Slotted light sensors on a fixed board tell a drive where its slide is. The slide needs something that shades them. Origin: the slide's top face, midway across the mounting place; X along the travel, the motor towards −X.
- M2 threads in the slide at Y −3 and 2.5. The slide's edge is at Y 9. From X 2.5 on, the slide reaches out to Y 15.5, 5 mm thick, and another part lies on top of it.
- Sensor slots at Y 12.5, 3 mm wide and open upwards, from Z −14.5 down to −17.3.
- Beams at mid stroke: home at X −2.75, limits at X −8 and 8.
- Home must be shaded from mid stroke until the motor-side limit takes over.
- Each limit must be shaded from 5.25 mm of travel up to the metal stop at 7.5.
- Speed 50 mm/s; no contact, no load.
- 600 a year, without special tools.

A strip of 0.5 mm stainless 304, laser cut and bent once, reaches from the slide's top over its edge and down into the slots. It needs no tool of its own and no coating.

The blade's width does the switching. At 5.5 mm its edge stands on the home beam at mid stroke and shades it for 5.5 mm towards the motor, 0.25 past the point where the limit beam goes dark. A limit beam is shaded from 5.25 to 10.75 mm of travel, well beyond the metal stop.

The strip itself is only 4.5 wide, which leaves 0.25 to the part beside its foot. It drops 16.3 mm, so the blade dips 1.8 into the slots and stays 1 above their floor, with 1.25 free on each side. The bend has an inside radius of 0.5. Two 2.4 mm holes take the M2 screws.

The model, in CadQuery:

```python
"""Home flag. Its foot lies on z = 0; the blade hangs into the sensors' slots."""

import cadquery as cq

CLEAR = {2: 2.4, 2.5: 2.9, 3: 3.4, 4: 4.5}
FLAG_T, FLAG_R, FLAG_W, FLAG_BLADE, FLAG_BLADE_H, FLAG_DROP = 0.5, 0.5, 4.5, 5.5, 5, 16.3
FLAG_Y = 12.5
FLAG_HEEL = -5.5
FLAG_SCREW_YS = (-3, 2.5)


near, far = FLAG_Y - FLAG_T / 2, FLAG_Y + FLAG_T / 2
section = [(FLAG_HEEL, 0), (near, 0), (near, -FLAG_DROP), (far, -FLAG_DROP), (far, FLAG_T), (FLAG_HEEL, FLAG_T)]
blade = cq.Workplane("XY", origin=(0, FLAG_Y, -FLAG_DROP)).box(
    FLAG_BLADE, FLAG_T, FLAG_BLADE_H, centered=(True, True, False)
)
flag = (
    cq.Workplane("YZ")
    .polyline(section)
    .close()
    .extrude(FLAG_W / 2, both=True)
    .edges(cq.selectors.NearestToPointSelector((0, near, 0)))
    .fillet(FLAG_R)
    .edges(cq.selectors.NearestToPointSelector((0, far, FLAG_T)))
    .fillet(FLAG_R + FLAG_T)
    .union(blade)
    .faces(">Z")
    .workplane(origin=(0, 0, 0))
    .pushPoints([(0, y) for y in FLAG_SCREW_YS])
    .hole(CLEAR[2])
)

result = flag
```
